Live solder joints at up to 400 V sit close to an earthed steel channel, and something must insulate the two. Datum: x from the channel's closed end, y from its centre line, heights from its inside floor.
- Channel: 68 wide inside. Tabs line both walls up to x = 8.9.
- Board: 65 wide, from x = 3, underside at 4; lead ends reach down to 2.6. The floor is plain to x = 170.5.
- Posts, 5.5 across at most: (12, ±27), (157, ±27), (72, -28), (95, 15.5).
- Thermal pads, 22 x 12, must touch the floor at (140, 5) and (140, 25).
- A choke comes within 2.5 of the -y wall, up to height 38. A capacitor does the same at +y, up to 51, from x = 34.
- An earth stud on the +y wall at x = 23, height 58, needs bare metal, with its wire rising from below.
- Flame rating V-0; 100,000 a year.

A thin film does this without using up the 2.6 mm under the leads. I take 0.4 mm polycarbonate V-0, cut on a steel-rule die, with both walls folded hot over a form and the sheet stuck down.

Folded, it is 67.8 wide, 0.1 clear of the steel on each side. The walls rise to 51 on the choke's side and 59 on the capacitor's, past the top of each part. They start at x = 9.9, behind the tabs. Up to x = 29 the +y wall stops at 29, which leaves the earth stud's metal bare.

The posts get 6.5 mm holes, at least 0.5 clear all round, and the pads get 24 x 14 windows. The narrowest web, between a window and a post's hole, is 1.75 mm, which still cuts cleanly.

CAD program (CadQuery, mm):

```python
"""Liner. The channel's closed end lies at x = -187, and its inside floor at z = 1."""

import cadquery as cq

LENGTH, WIDTH, HEIGHT = 187, 70, 77
T, BEND_R = 1, 1  # sheet and its inside bend radius
BEND = BEND_R + T  # a bend's reach from the outside corner
PLAY, RELIEF = 0.1, 0.5  # between lapped sheets; how far a relief reaches past a bend
SIDE = WIDTH / 2
NOTCH_X = -14
TAB = 8.9
STUD_X = -164
BOARD_W = 65
BOARD_REAR = -184
MOUNTS = [(x, s * 27) for x in (-175, -30) for s in (-1, 1)]
SPACERS = [(-115, -28), (-92, 15.5)]  # they carry the middle of the board, and are screwed through the floor
PADS = [(-47, 5), (-47, 25)]
PAD_SIZE = (22, 12)
LINER_T, LINER_R, LINER_FRONT, LINER_HOLE = 0.4, 1, NOTCH_X - BEND - RELIEF, 6.5
LINER_NEAR, LINER_FAR, LINER_LOW = 52, 60, 30  # its walls pass the boost choke and the bulk capacitor, and dip under the earth stud
LINER_WALL_X, LINER_DIP_X = -LENGTH + TAB + 1, STUD_X + 6
LINER_Y = SIDE - T - PLAY - LINER_T / 2


def block(xs, ys, zs):
    return (
        cq.Workplane("XY")
        .box(xs[1] - xs[0], ys[1] - ys[0], zs[1] - zs[0], centered=False)
        .translate((xs[0], ys[0], zs[0]))
    )


xs = (BOARD_REAR, LINER_FRONT)
outer_y, inner_y = LINER_Y + LINER_T / 2, LINER_Y - LINER_T / 2
outside = block(xs, (-outer_y, outer_y), (T, LINER_FAR)).edges("|X and <Z").fillet(LINER_R + LINER_T)
inside = block(xs, (-inner_y, inner_y), (T + LINER_T, HEIGHT)).edges("|X and <Z").fillet(LINER_R)

liner = outside.cut(inside).cut(block(xs, (-SIDE, 0), (LINER_NEAR, HEIGHT)))
for ys in ((BOARD_W / 2, SIDE), (-SIDE, -BOARD_W / 2)):
    liner = liner.cut(block((BOARD_REAR, LINER_WALL_X), ys, (0, HEIGHT)))
liner = liner.cut(block((BOARD_REAR, LINER_DIP_X), (0, SIDE), (LINER_LOW, HEIGHT)))

floor = cq.Workplane("XY", origin=(0, 0, T))
holes = floor.pushPoints(MOUNTS + SPACERS).circle(LINER_HOLE / 2).extrude(LINER_T)
windows = (
    floor.pushPoints(PADS)
    .rect(PAD_SIZE[0] + 2, PAD_SIZE[1] + 2)
    .extrude(LINER_T)
    .edges("|Z")
    .fillet(1)
)

result = liner.cut(holes).cut(windows)
```
